Along the rear top edge of a welding machine's base runs a 2,940 mm member that carries a cable tray and closes the frame; 60 are needed a year. Take the middle of its top face as datum, x towards the machine's way, y along. Five posts, each 50 by 100 mm, end 60 mm below the top, at y = 0, ±710 and ±1,420 and x = -50 to 0; end frames close both ends. A 4 mm gutter meets the inner side 44 to 48 mm below the top and must seal there. The 76 mm tray is centred on x = 8, with 5.5 mm holes at y = -1,450, 300, 860 and 1,450, and the drag chain's end has two at x = -15 and 31, y = 18. Fifteen cables pass down in a 50 mm seal at (8, 144). M6 earth lugs go underneath at (20, 1,000) and on the outer side at y = 1,425. The load is only chain and cables.

The load is small, so joints and threads decide the section. I saw it from 100 by 60 S235 tube with a 6 mm wall. The 60 mm height fills the step above the posts, and the 100 mm width holds the whole tray.

The outside corners are drawn with an 8 mm radius; cold-formed tube with this wall comes with 9.6 to 14.4 mm. The gutter lies 12 to 16 mm above the tube's bottom, so its seal weld goes along the top, where the wall is flat on any such tube.

A 6 mm wall gives an M5 screw seven turns of thread, so tray and chain need no nuts inside a closed tube. The 50 mm cable hole goes through both walls. Two M6 threads take the earth lugs. A 7 mm vent underneath, at y = -355, lets hot air out during welding; the other holes are drilled afterwards, when the frame can no longer pull them out of place.

The part in CadQuery (millimetres):

```python
"""Tray beam. The origin is in the middle of the tube, 30 mm below the brief's datum; x and y run the same way."""

import cadquery as cq

BASE_W = 460
BASE_L = 2960
END_T = 10
TUBE_WALL, TUBE_R = 6, 8
POST_D = 100
BEAM_W = 100
BEAM_H = 60
BAYS = 4
SIDE_X = BASE_W / 2
MID_Y = BASE_L / 2
LONG = BASE_L - 2 * END_T
BAY_PITCH = (LONG - POST_D) / BAYS
VENT_D = 7
VENT_Y = -BAY_PITCH / 2
BEAM_X = SIDE_X - BEAM_W / 2
TRAY_X = -172
LOOM_Y = 1624
LOOM_HOLE = 50
CHAIN_END = 40
TRAVEL_CHAIN = dict(w=65, h=32, link=45, r=82, fixed=740, moving=645)
TRAVEL_BEND_Y = 778


def span(size, middle=0):
    return middle - size / 2, middle + size / 2


def drill(body, plane, origin, points, d, depth):
    return (
        body.copyWorkplane(cq.Workplane(plane, origin=origin))
        .pushPoints(points)
        .circle(d / 2)
        .cutBlind(depth)
    )


def tube(w, h, length, wall=TUBE_WALL):
    bore = cq.Workplane("XY").box(w - 2 * wall, length, h - 2 * wall).edges("|Y").fillet(TUBE_R - wall)
    return cq.Workplane("XY").box(w, length, h).edges("|Y").fillet(TUBE_R).cut(bore)


TRAY_HOLE_YS = (-1450, 300, 860, 1450)
CHAIN_HOLES = span(46)
TRAVEL_ANCHOR_Y = TRAVEL_BEND_Y + TRAVEL_CHAIN["fixed"] - CHAIN_END / 2 - MID_Y
FRAME_BOND, TABLE_BOND = (20, 1000, -BEAM_H / 2), (-BEAM_W / 2, 1425, 0)


def make_middle_beam():
    beam = tube(BEAM_W, BEAM_H, LONG)
    return drill(beam, "XY", (0, VENT_Y, -BEAM_H / 2), [(0, 0)], VENT_D, TUBE_WALL)


x = TRAY_X + BEAM_X
top = (x, 0, BEAM_H / 2)
tray_holes = [(0, y) for y in TRAY_HOLE_YS] + [(dx, TRAVEL_ANCHOR_Y) for dx in CHAIN_HOLES]

beam = make_middle_beam()
beam = drill(beam, "XY", top, [(0, LOOM_Y - MID_Y)], LOOM_HOLE, -BEAM_H)

# Threads at their major diameter
beam = drill(beam, "XY", top, tray_holes, 5, -TUBE_WALL)
for plane, at in (("XY", FRAME_BOND), ("YZ", TABLE_BOND)):
    beam = drill(beam, plane, at, [(0, 0)], 6, TUBE_WALL)

result = beam
```
